- Two cross members under the tilting plate of a patient table. They take a cylinder's force from a central clevis out to two main ribs.
- Datum: the cylinder's upper pin, 45 mm below the plate's underside.
- Main ribs: inner faces 204.2 mm apart, 109 mm deep.
- The clevis has two plates, 47 mm apart between their middles, which end 74 mm headward and 34 mm footward of the pin. A member closes each end.
- The rod's eye, 25 mm in radius, swings between the members.
- Full cylinder force: 40 kN, up or down. The footward member takes about 26 kN of it.
- All parts are steel and are welded together and to the plate.
- Under covers. 300 a year.

Each member is a short beam between the ribs, loaded at two points near its middle. For the worse one, 13 kN at each clevis plate gives about 1,030 N·m.

A flat bar of 40 x 20 mm set on edge has a section modulus of 5,330 mm³. Alone it would see 193 MPa, which S355 carries; the plate welded along its top lowers that. Laid flat, the same bar would have half the modulus and pass the yield point.

At 40 mm deep it ends 5 mm above the pin's level, and the swinging eye passes it with 9 mm to spare.

Both members are the same bar, sawn square to 204.2 mm so that its ends meet the ribs for the welds. It needs no hole and no machining, and it is coated with the finished frame.

The model, in OpenSCAD:

```openscad
// Tilt web. The origin is the bar's middle, with x footward, y along the bar and z up.
// In the frame it lies 25 above the cylinder's upper pin, and 84 headward or 44 footward of it.

$fn = 96;

T159 = 15.88;
CHEEK_Y = 120;
FORK_GAP = 2;
TILT_WEB = [20, 40];

RIB_Y = CHEEK_Y - FORK_GAP;

cube([TILT_WEB[0], 2 * (RIB_Y - T159), TILT_WEB[1]], center = true);
```
